Design the floor of a six-legged robot's body, five a year, for dry indoor use. From the body's middle (x across, y to the rear), six hip blocks, each 8 x 34 mm, stand at x = ±60.75 and y = -140, 0 and 140; each has M3 threads at ±13.5 mm and 3 mm dowels at ±8 mm along y, and a middle block can pull outward with 109 N. A battery tray, 99 mm wide, enters from below between y = -73 and 112 with its rear corner at -x cut by 12 mm, and is screwed up at x = ±36, y = -80 and 119. Covers, 126 mm wide and 122 mm at their ends, are screwed on from below at (±58.5, ±70), (±46, ±183) and (0, ±196); their end faces stand at y = ±210, and the electronics above need cooling air.

The plate locates the hips, carries their pull and leaves a large hatch. It is flat work with many holes, so I laser-cut it from 2 mm 5052 sheet.

The hatch has 0.5 mm of play round the tray and copies its cut corner, so the tray fits one way only. That leaves a 13 mm strip on each side between the hips. Taken as a beam built in at both ends of the hatch, the strip sees about 60 MPa at the cover's screw hole under 109 N, against a yield of 193 MPa.

Each hip gets one round 3.1 mm dowel hole and one slot, 3.7 mm long, so that the spacing of its dowels can't jam it. Screws pass through 3.4 mm holes. The tray's four screws need threads that 2 mm sheet can't give, so 4.2 mm holes take clinch nuts. Seven slots near each end let air in. The ends narrow to 104 mm to reach into the covers.

The model, in CadQuery:

```python
"""Belly plate."""

import cadquery as cq


def grid(dx, dy, x=0, y=0):
    """The four corners of a hole pattern dx by dy about (x, y)."""
    return [(x + i * dx / 2, y + j * dy / 2) for i in (-1, 1) for j in (-1, 1)]


SHEET = 2
CLEAR = {2: 2.2, 2.5: 2.7, 3: 3.4, 4: 4.3}
CLINCH_HOLE = 4.2
SERVO_L = 46.5
SERVO_NOSE = 11.25
SERVO_TAIL = SERVO_L - SERVO_NOSE
HIP_X, HIP_PITCH = 100, 140
ROWS = (-HIP_PITCH, 0, HIP_PITCH)
MOUNT_T = 8
MOUNT_W = 34
MOUNT_SCREW_Y = 13.5
DOWEL_D = 3
DOWEL_Y = 8
DOWEL_PLAY = 0.1
DOWEL_SLOT = 0.6
MOUNT_X = HIP_X - SERVO_TAIL
MOUNTS = [(s * (MOUNT_X - MOUNT_T / 2), y) for s in (-1, 1) for y in ROWS]
MOUNT_SCREWS = [(x, y + j * MOUNT_SCREW_Y) for x, y in MOUNTS for j in (-1, 1)]
BELLY_L, NOSE_W, NOSE_L, NOSE_CUT = 320, 104, 404, 14
BELLY_WINDOWS = [(0, -135, 80, 70), (0, 152, 80, 40)]
TRAY_W = 99
TRAY_FRONT = -73
TRAY_BACK = 112
TRAY_KEY = 12
TRAY_SCREWS = [(x, y) for x in (-36, 36) for y in (TRAY_FRONT - 7, TRAY_BACK + 7)]
HALF_W = 63
HOOD_SCREWS = grid(117, 140)
CAP_SCREWS = [(-46, 183), (46, 183), (0, 196)]
COVER_SCREWS = {"Head": [(x, -y) for x, y in CAP_SCREWS], "Tail": CAP_SCREWS, "Hood": HOOD_SCREWS}


def nose_plate():
    """The belly plate's two ends, which reach into head and tail."""
    return (
        cq.Workplane("XY")
        .rect(NOSE_W, NOSE_L)
        .extrude(SHEET)
        .edges("|Z")
        .chamfer(NOSE_CUT)
        .edges("|Z")
        .fillet(4)
    )


def tray_plate(inset=0.0):
    """The tray's rim and, a little larger, its hatch; the rear corner at -x is cut."""
    x = TRAY_W / 2
    outline = (
        cq.Workplane("XY")
        .polyline([
            (-x, TRAY_FRONT),
            (x, TRAY_FRONT),
            (x, TRAY_BACK),
            (-x + TRAY_KEY, TRAY_BACK),
            (-x, TRAY_BACK - TRAY_KEY),
        ])
        .close()
    )
    if inset:
        outline = outline.offset2D(-inset, "intersection")
    return outline.extrude(SHEET).edges("|Z").fillet(3 - inset)


# The frame's floor, with the battery hatch and the air inlets
belly = nose_plate().union(
    cq.Workplane("XY").rect(2 * HALF_W, BELLY_L - 60).extrude(SHEET).edges("|Z").fillet(3)
)
for y in ROWS:
    belly = belly.union(
        cq.Workplane("XY")
        .center(0, y)
        .rect(2 * MOUNT_X + 2, MOUNT_W + 2)
        .extrude(SHEET)
        .edges("|Z")
        .fillet(2)
    )

belly = (
    belly.cut(tray_plate(-0.5))
    .pushPoints([(x, y + DOWEL_Y) for x, y in MOUNTS])
    .slot2D(DOWEL_SLOT + DOWEL_D + DOWEL_PLAY, DOWEL_D + DOWEL_PLAY, 90)
    .cutThruAll()
    .pushPoints([(x, y - DOWEL_Y) for x, y in MOUNTS])
    .circle((DOWEL_D + DOWEL_PLAY) / 2)
    .cutThruAll()
)

for x, y, width, length in BELLY_WINDOWS:  # cooling air comes in here
    belly = (
        belly.pushPoints([(x + i * width / 7, y) for i in range(-3, 4)])
        .slot2D(length, 7, 90)
        .cutThruAll()
    )

for points, hole in ((sum(COVER_SCREWS.values(), MOUNT_SCREWS), CLEAR[3]), (TRAY_SCREWS, CLINCH_HOLE)):
    belly = belly.pushPoints(points).circle(hole / 2).cutThruAll()

result = belly
```
